On the crown of a pendulum's wire loop sits a ball, and one small piece has to join the two.

1. The loop is mild steel wire, 2.4 mm thick, yielding at 235 MPa. It is painted after all metal parts are on.
2. The ball is 19 mm across, of black thermoset plastic, fitted after painting. Its underside lies 1 mm above the centre of the crown's wire. It can have a blind hole of any width up to 4 mm and up to 8 mm deep, from below.
3. The ball may sit slightly in front of the loop, by 3 mm at most.
4. Users lift the 89 g pendulum by this ball and may hold it out level. That puts 130 N mm on the joint at the wire.
5. Nothing of the joint should show above the ball.
6. 50,000 a year.

The joint at the loop must stand paint and 130 N mm, so it is a weld, and the piece is a plain steel pin laid across the front of the wire. That puts the ball 2.4 mm forward, inside the 3 mm allowed.

I give it the wire's own 2.4 mm, so both sides of the resistance weld heat alike. Bending is 130 / 1.36 mm³ = 96 MPa in the pin. A weld nugget 2 mm wide sees 130 / 0.785 = 166 MPa, still below yield.

The length follows: 2.2 mm across the wire up to the ball's underside and 7 mm inside the ball, 9.2 in all. The ball is glued on, in a hole 0.2 mm wider than the pin.

Both ends have a 0.3 mm chamfer, which helps the ball on. The pin is cropped from low-carbon wire on a cold header.

The model, in CadQuery:

```python
"""Top pin, upright on z = 0, which is 1.2 mm below the centre of the crown's wire.
The heights loop_z, crown_z, top_ball_z and pin_z are from the axis on which the pendulum swings."""

import cadquery as cq

wire, loop_r, loop_straight = 2.4, 25, 130
loop_z = 8
crown_z = loop_z + loop_straight / 2 + loop_r
wire_chamfer = 0.3
top_ball_grip = 7
top_ball_d, top_ball_z = 19, 108.5
pin_z = crown_z - wire / 2
pin_l = top_ball_z - top_ball_d / 2 + top_ball_grip - pin_z

result = (
    cq.Workplane("XY")
    .circle(wire / 2)
    .extrude(pin_l)
    .edges("%CIRCLE")
    .chamfer(wire_chamfer)
)
```
